- Holds the sewn loop of a winch belt in a metal ring that hangs from it.
- Ring: two ears, 34 mm over their outsides and 26 between, with bores of 6.02 in line.
- Belt: 25 wide, 1 thick, loop sewn for a 6 mm pin.
- Pull: 475 N at most, along the belt; keep 1.5 in hand against yield.
- Lower down the ring is 56 wide, so up to 11 mm is free beyond each ear.
- Rain, mud and sweat.
- Must come out with hand tools when the belt is changed.
- 500 a year.

The bores set the diameter, so I check it first. Each ear takes 237.5 N at its middle, 15 mm from the centre, and the belt spreads the load over 25 mm. That gives 237.5 × (15 - 6.25) = 2,080 N·mm, or 99 MPa in a 5.98 mm pin. 303 stainless yields at about 240 MPa, so the factor is there. It resists sweat a little less than 304 does, but turns much better.

A head 8.8 mm across and 1.5 thick stops one end. The other has a groove, 5.7 mm across and 0.8 wide, for a standard 6 mm circlip, which one pair of pliers removes. Head and groove are 34.1 mm apart, so the ears aren't clamped. The pin ends 1.2 mm past the groove with a chamfer that finds the belt's loop. It is 37.6 mm long in all.

The part in OpenSCAD (millimetres):

```openscad
// Ring pin.

$fn = 96;

clip_groove = 5.7;
clip_slot = 0.8;
axle_d = 6;
ring_w = 34;

// A solid of revolution about Z from [diameter, z] corners.
module turned(profile) {
    rotate_extrude()
        polygon([for (p = profile) [p[0] / 2, p[1]]]);
}

half = ring_w / 2 + 0.05;

ring_pin_profile = [
    [axle_d - 0.62, -half - clip_slot - 1.2],
    [axle_d - 0.02, -half - clip_slot - 0.9],
    [axle_d - 0.02, -half - clip_slot],
    [clip_groove, -half - clip_slot],
    [clip_groove, -half],
    [axle_d - 0.02, -half],
    [axle_d - 0.02, half],
    [axle_d + 2.8, half],
    [axle_d + 2.8, half + 1.2],
    [axle_d + 2.2, half + 1.5]
];

turned(concat(
    [[0, -half - clip_slot - 1.2]],
    ring_pin_profile,
    [[0, half + 1.5]]
));
```
